Forty of these shafts a year carry the rotor of a direct-drive drone motor at up to 10,300 rpm, with 8 N of thrust pulling upwards. With the lower bearing's underside as zero, two bearings of 4 mm bore and 5.6 mm inner-ring diameter fill 0 to 4 and 19.2 to 23.2 mm, and their rings must slide on the shaft because a wave spring 0.8 mm high on the upper one preloads them; below lie a 0.5 mm washer and a 0.6 mm DIN 6799 clip for a 3.2 mm groove. An aluminium rotor hub with a 3.98 mm H6 bore is pressed on from 25 to 30.5 mm, and above it a 4.03 mm socket, 3.5 mm deep, centres on the shaft's end.

Two fits on one shaft settle the shape: the bearings must slide and the hub must grip. The long journal is therefore ground to 3.99 mm and the short end to 4.00 mm, both h5.

Between them stands a shoulder 5.6 mm across and 1 mm high. Its upper face sets the hub's height and its lower face seats the wave spring. Thrust pulls the hub away from the shoulder, so the press fit must hold it. At the least interference, 0.007 mm, I estimate 59 N/mm² on 59 mm²; with friction of 0.1 that is about 350 N against 8 N.

Stainless 420 can be hardened, so the journal resists wear under the sliding rings. It is turned, hardened and ground, with 0.5 mm reliefs beside the shoulder for the wheel and a centre hole in the lower end. The clip's groove is 0.65 mm wide. The top stands 2.5 mm out of the hub to centre the socket.

The part in FreeCAD (millimetres):

```python
"""Motor shaft. Pressed into the bell up to its shoulder, whose other face is the seat of the wave spring."""

import FreeCAD as App
import Part
from FreeCAD import Vector
from math import radians, tan

RING_D = 5.6
BELL_FLOOR = 25
SHAFT_D, SHAFT_Z0, SHAFT_Z1, GROOVE_D, GROOVE_W, SHIM_T, CLIP_T = 4, -2.5, 33, 3.2, 0.65, 0.5, 0.6
JOURNAL_D = SHAFT_D - 0.01                                      # 4 f5: a sliding fit in the bearings, for the wave spring
SHOULDER_H = 1
RELIEF_W = 0.5
RELIEF_D = 3.8
CENTRE_H = 1.3
GROOVE_Z, SHOULDER_Z = -SHIM_T - CLIP_T, BELL_FLOOR - SHOULDER_H
LEAD_IN = 0.3

# Half section: radius, z
profile = [
    # centre hole, for turning and grinding
    (0, SHAFT_Z0 + CENTRE_H),
    (CENTRE_H * tan(radians(30)), SHAFT_Z0),
    (JOURNAL_D / 2 - LEAD_IN, SHAFT_Z0),
    (JOURNAL_D / 2, SHAFT_Z0 + LEAD_IN),
    # The groove for the DIN 6799 clip, and the grinding reliefs
    (JOURNAL_D / 2, GROOVE_Z),
    (GROOVE_D / 2, GROOVE_Z),
    (GROOVE_D / 2, GROOVE_Z + GROOVE_W),
    (JOURNAL_D / 2, GROOVE_Z + GROOVE_W),
    (JOURNAL_D / 2, SHOULDER_Z - RELIEF_W),
    (RELIEF_D / 2, SHOULDER_Z - RELIEF_W),
    (RELIEF_D / 2, SHOULDER_Z),
    (RING_D / 2, SHOULDER_Z),
    (RING_D / 2, BELL_FLOOR),
    (RELIEF_D / 2, BELL_FLOOR),
    (RELIEF_D / 2, BELL_FLOOR + RELIEF_W),
    (SHAFT_D / 2, BELL_FLOOR + RELIEF_W),
    (SHAFT_D / 2, SHAFT_Z1 - LEAD_IN),
    (SHAFT_D / 2 - LEAD_IN, SHAFT_Z1),
    (0, SHAFT_Z1),
]
points = [Vector(r, 0, z) for r, z in profile]
section = Part.Face(Part.makePolygon(points + points[:1]))
shaft = section.revolve(Vector(0, 0, 0), Vector(0, 0, 1), 360)

result = shaft
Part.show(result)
```
